- Tilting head of a robot wrist; it carries the last reducer and the tool. Datum: where tilt axis (across) and roll axis (forward) meet.
- Far side: tilt reducer's output, face at 41 mm, 64 pilot, eight M6 of class 12.9 on 48, a 6 mm pin 11 off the axis. Its case, 86 across, stands still from 46 outward.
- Under the heads of these M6, inside: a hard steel ring, 58.8 across, 34 bore, 2.5 thick.
- Near side: hollow trunnion, 60 pilot reaching in to 37, flange at 44, six M4 on 70.
- Front: roll reducer, flange seat at 76, 68 pilot 20 long behind it, eight M4 on 81. A 94 mm ring round it starts at 86.
- Inside: two mitre gears, 43 across, backs 37 from the datum, in grease that must be filled and vented.
- Fork cheeks at ±56, 72 in radius: stay 5 clear. Tilt ±125°. A 4 mm zero pin comes through the far cheek, 64 ahead and 10 up.
- 178 N m peak about the tilt axis. IP54. 300 a year.

Three machined sides round one closed gear room suggest a casting: A356 in sand, with two cores that meet where the gears mesh. The foundry heat-treats it, and I mill it from three sides.

Toward the tilt reducer a 10 mm web takes the eight M6 screws from inside. At about 16 kN each they hold 8 × 16 × 0.15 × 24 = 460 N m by friction, against 178. On the bare casting each head would press with 16 kN on 44 mm², or 360 MPa, and crush it, so the heads bear on the hard ring. The gear room is bored to 59.4 mm, just under the trunnion's 60 mm pilot.

The front must surround the 94 mm ring, so it is 105 mm across, with 5.4 mm of wall round a pocket of 94.2. That would pass the cheeks with only 3.5 mm. Flats at ±49 open this to 7. They end at 74 mm radius, past the cheeks and short of the pocket, where they would leave only 1.9 mm of wall. But beyond about 105° of tilt the rim ahead of them swings in between the cheeks too, and a full rim would have only 3.5 mm there of the 5 asked. So the rim has flats of its own, at ±51 and out to the front face: they give it the 5 mm, and leave 3.9 mm of wall round the pocket.

M10 x 1 ports above and below fill and vent the grease room. The far flat has a reamed hole for the zero pin.

The model, in build123d:

```python
"""Wrist head."""

from functools import cache
from math import cos, radians, sin, tan
from typing import NamedTuple
from build123d import *

UP, DOWN = Vector(0, 0, 1), Vector(0, 0, -1)
NEAR, FAR = Vector(0, -1, 0), Vector(0, 1, 0)
FRONT, REAR = Vector(1, 0, 0), Vector(-1, 0, 0)
ORIGIN = Vector(0, 0, 0)


class BoltCircle(NamedTuple):
    """A circle of screws: pitch diameter, count, thread, angle of the first."""
    d: float
    count: int
    size: int
    first: float = 0


class Seat(NamedTuple):
    """A round machined floor, open toward `way` for `rise`; `cored` is the hole that it has before."""
    name: str
    way: Vector
    floor: Vector
    d: float
    rise: float
    cored: float = 0
    fit: bool = False


class Taper(NamedTuple):
    """The lead-in of a bore of `d` that an O-ring is pushed into; it opens toward `way`, and the mouth is cleared for `rise`."""
    name: str
    way: Vector
    mouth: Vector
    d: float
    rise: float


class Flat(NamedTuple):
    """A machined floor of any outline at `level`, open toward `way` for `rise`."""
    name: str
    way: Vector
    level: float
    outline: list
    rise: float


class Holes(NamedTuple):
    """Holes that open toward `way`. Kinds: drill, tap, tap through, ream, counterbore, countersink."""
    name: str
    way: Vector
    mouths: list
    d: float
    depth: float
    kind: str = "drill"
    fine: float = 0  # the pitch of a thread that isn't coarse

    @property
    def pitch(self):
        return self.fine or PITCH.get(self.d, 0)


class Reducer(NamedTuple):
    """Diameters, and depths behind the output face."""
    output: float
    front: float
    flange: float
    rear: float
    case_from: float
    flange_from: float
    flange_to: float
    case_to: float
    length: float
    hollow: float
    case_screws: BoltCircle
    output_screws: BoltCircle
    ratio: float
    dowel: tuple = ()  # radius, diameter
    ring: tuple = ()  # bore and cord of the O-ring in the output face
    grooved: bool = False  # for an O-ring in the rear pilot
    disc: float = 0  # depth of a strain-wave unit's output bearing
    outlet: tuple = ()  # where the old grease leaves the output face


def rect(u0, u1, v0, v1, r=0):
    """Outlines are corners (u, v, radius): (x, y) seen along z, (x, z) along y, (y, z) along x."""
    return [(u0, v0, r), (u1, v0, r), (u1, v1, r), (u0, v1, r)]


def spot(way, level, u=0, v=0):
    """The point (u, v) of an outline that lies square to `way` at `level`."""
    return Vector(level, u, v) if way.X else Vector(u, level, v) if way.Y else Vector(u, v, level)


def spots(way, level, places):
    return [spot(way, level, u, v) for u, v in places]


def ring(circle, u=0, v=0):
    turns = [radians(circle.first + 360 * k / circle.count) for k in range(circle.count)]
    return [(u + circle.d / 2 * cos(t), v + circle.d / 2 * sin(t)) for t in turns]


DRAFT = 1.2  # degrees, on all sand castings
STOCK = 2  # on cast faces that are machined
LEAD_IN = 0.8  # chamfer at the mouth of a pilot bore
TAPER_ANGLE, TAPER_LENGTH = 20, 2  # lead-in for an O-ring, ISO 3601-2; its edges are rounded by hand
TAPER_FLARE = TAPER_LENGTH * tan(radians(TAPER_ANGLE))
PITCH, FINE = {3: 0.5, 4: 0.7, 5: 0.8, 6: 1, 8: 1.25, 10: 1.5, 12: 1.75, 16: 2}, 1
PLUG_THREAD = 10
CLEAR = {3: 3.4, 4: 4.5, 5: 5.5, 6: 6.6, 8: 9, 10: 11, 12: 13.5, 16: 18}


def ports(name, way, mouths, depth):
    return Holes(name, way, mouths, PLUG_THREAD, depth, "tap through", FINE)


R5 = Reducer(64, 86, 107, 72, 5, 24, 32, 35, 31, 0, BoltCircle(96, 8, 5, 22.5), BoltCircle(48, 8, 6, 22.5), 80, (11, 6), (58, 1.5), disc=19)
R6 = Reducer(56, 72, 90, 68, 4, 18, 28, 48, 44, 0, BoltCircle(81, 8, 4, 22.5), BoltCircle(44, 8, 5, 22.5), 80, (22, 4), grooved=True, disc=18)
ZERO_5, ZERO_5_PIN = (64, 10), 4  # the zero pin's place, ahead and up, and its diameter
OVAL_R = 71
CHEEK_SEAT = 65
R5_FACE = CHEEK_SEAT - R5.flange_from
HEAD_R, HEAD_FRONT, HEAD_SIDE, BARREL_R, HEAD_FLOOR = 52.5, 90, 44, 48, 31
HEAD_LUG, HEAD_LUG_TOP, HEAD_FLAT, RIM_FLAT = rect(62, 78, -7, 7, 3), 59, 49, 51
NOSE_D = 94
R6_FACE = 104
R6_SEAT = R6_FACE - R6.flange_to
MITRE_BACK = 37
HEAD_PORTS = [ports(name, way, [FAR * 8 + way * (BARREL_R - 1)], 20) for name, way in (("fill", UP), ("vent", DOWN))]
TRUNNION_SCREWS = BoltCircle(70, 6, 4, 30)
HEAD_CUTS = [
    *[Seat("flat", way, way * HEAD_FLAT, 2 * OVAL_R + 6, 5, 90) for way in (FAR, NEAR)],
    *[Flat("rim flat", way, way.Y * RIM_FLAT, rect(60, HEAD_FRONT + 5, -20, 20), 5) for way in (FAR, NEAR)],  # at full tilt the rim, too, swings in between the cheeks
    Holes("zero pin", FAR, [spot(FAR, HEAD_FLAT, *ZERO_5)], ZERO_5_PIN, 5, "ream"),
    Seat("reducer 5 side", FAR, FAR * HEAD_SIDE, 100, 10),
    Seat("reducer 5 pilot", FAR, FAR * R5_FACE, R5.output, HEAD_SIDE - R5_FACE, 0, True),
    Holes("output 5", FAR, spots(FAR, R5_FACE, ring(R5.output_screws)), CLEAR[6], R5_FACE - HEAD_FLOOR + STOCK),
    Holes("output 5 dowel", FAR, [spot(FAR, R5_FACE, R5.dowel[0], 0)], R5.dowel[1], 6, "ream"),
    Seat("trunnion side", NEAR, NEAR * HEAD_SIDE, 100, 10, 54),
    Seat("bevel room", NEAR, FAR * HEAD_FLOOR, 59.4, HEAD_FLOOR + HEAD_SIDE),
    Seat("trunnion pilot", NEAR, NEAR * (MITRE_BACK - 1), 60, HEAD_SIDE - MITRE_BACK + 1, 59, True),
    Holes("trunnion", NEAR, spots(NEAR, -HEAD_SIDE, ring(TRUNNION_SCREWS)), 4, 11, "tap"),
    Seat("front face", FRONT, FRONT * HEAD_FRONT, 2 * HEAD_R + 6, STOCK, 56),
    Seat("reducer 6 face", FRONT, FRONT * R6_SEAT, NOSE_D + 0.2, HEAD_FRONT - R6_SEAT, 56),
    Seat("reducer 6 pilot", FRONT, FRONT * (R6_FACE - R6.case_to - 1), R6.rear, R6.case_to - R6.flange_to + 1, 56, True),
    Holes("case 6", FRONT, spots(FRONT, R6_SEAT, ring(R6.case_screws)), 4, 10, "tap"),
]


def facing(point, way, across=None):
    return Plane(point, across or (FAR if way.X else FRONT), way)


def on(point, way, across=None):
    """Places a piece with its z along `way`."""
    return facing(point, way, across).location


def seen(outline, way):
    """An outline in the coordinates of the plane that faces `way`."""
    flip = -1 if way in (DOWN, FAR, REAR) else 1
    return [(u, flip * v, *r) for u, v, *r in outline]


def profile(outline):
    with BuildSketch() as sketch:
        Polygon(*[corner[:2] for corner in outline], align=None)
        for u, v, *r in outline:
            if r and r[0]:
                fillet(sketch.vertices().sort_by_distance((u, v, 0))[0], r[0])
    return sketch.sketch.face()


def prism(outline, way, level, depth, edge=0):
    """An outline at `level`, extruded toward `way`; `edge` rounds both ends."""
    with BuildPart() as part:
        extrude(profile(seen(outline, way)), depth, UP)
        if edge:
            fillet(part.faces().filter_by(Plane.XY).edges(), edge)
    return part.part.moved(on(spot(way, level), way))


def drafted(outline, way, level, depth, edge=0, true_at=None):
    """The same with draft. The outline is true at the far end, or `true_at` from the start; `edge` rounds the far end."""
    with BuildPart() as part:
        extrude(profile(seen(outline, way)), depth, UP)
        draft(part.faces().filter_by(Plane.XY, reverse=True), Plane.XY.offset(depth if true_at is None else true_at), DRAFT)
        if edge:
            fillet(part.faces().sort_by(Axis.Z)[-1].edges(), edge)
    return part.part.moved(on(spot(way, level), way))


def revolved(outline, way=UP, at=ORIGIN):
    """Corners (radius, along `way`, rounding) turned about the line through `at`."""
    with BuildPart() as part:
        revolve(Plane.XZ * profile(outline), Axis.Z)
    return part.part.moved(on(at, way))


def rod(at, way, d, length):
    return Solid.make_cylinder(d / 2, length, facing(at, way))


def tap_drill(holes):
    return round(holes.d - holes.pitch + 0.001, 1)


def drilled_depth(holes):
    """How far the drill's full diameter goes."""
    return holes.depth + {"tap": 3 * holes.pitch, "ream": 2}.get(holes.kind, 0)


def removal(cut):
    """The solids that a machined feature takes away."""
    if isinstance(cut, Flat):
        return [prism(cut.outline, cut.way, cut.level, cut.rise)]
    if isinstance(cut, Seat):
        r, lead = cut.d / 2, LEAD_IN * cut.fit
        mouth = [(r, cut.rise - lead), (r + lead, cut.rise)] if lead else [(r, cut.rise)]
        return [revolved([(0, 0), (r, 0), *mouth, (0, cut.rise)], cut.way, cut.floor)]
    if isinstance(cut, Taper):
        r, start = cut.d / 2 + TAPER_FLARE, -TAPER_LENGTH
        return [revolved([(0, start), (cut.d / 2, start), (r, 0), (r, cut.rise), (0, cut.rise)], cut.way, cut.mouth)]
    r, deep = cut.d / 2, drilled_depth(cut)
    core = {"tap": tap_drill(cut) / 2, "ream": r - 0.1}.get(cut.kind, r)
    if cut.kind == "countersink":
        section = [(0, -r), (r, 0), (0, 0)]
    elif core < r:
        section = [(0, -deep), (core, -deep), (core, -cut.depth), (r, -cut.depth), (r, 0), (0, 0)]
    else:
        section = [(0, -deep), (r, -deep), (r, 0), (0, 0)]
    hole = revolved(section)
    return [hole.moved(on(mouth, cut.way)) for mouth in cut.mouths]


def machine(part, cuts):
    """Cuts machined features, one after the other, from the part that is being built."""
    shape = part.part
    for cut in cuts:
        shape = shape.cut(*removal(cut))
    add(shape, mode=Mode.REPLACE)


@cache
def head_casting():
    side = HEAD_SIDE + STOCK
    with BuildPart() as skin:
        add(revolved([(0, -side), (BARREL_R - 1, -side, 3), (BARREL_R - 1, side, 3), (0, side)], FAR))
        add(revolved([(0, 0), (40, 0), (46, 50, 10), (HEAD_R, 60, 10), (HEAD_R, HEAD_FRONT + STOCK), (0, HEAD_FRONT + STOCK)], FRONT))
        add(drafted(HEAD_LUG, UP, 40, HEAD_LUG_TOP - 40, 1.5))
    with BuildPart() as room:
        add(rod(NEAR * (side + 10), FAR, 54, side + 10 + HEAD_FLOOR - STOCK))
        add(rod(ORIGIN, FRONT, 52, HEAD_FRONT + STOCK))
        add(rod(FRONT * 40, FRONT, 56, HEAD_FRONT + STOCK - 40))
    return skin.part, room.part


skin, room = head_casting()
with BuildPart() as part:
    add(skin)
    add(room, mode=Mode.SUBTRACT)
    machine(part, HEAD_CUTS + HEAD_PORTS)

result = part.part
```
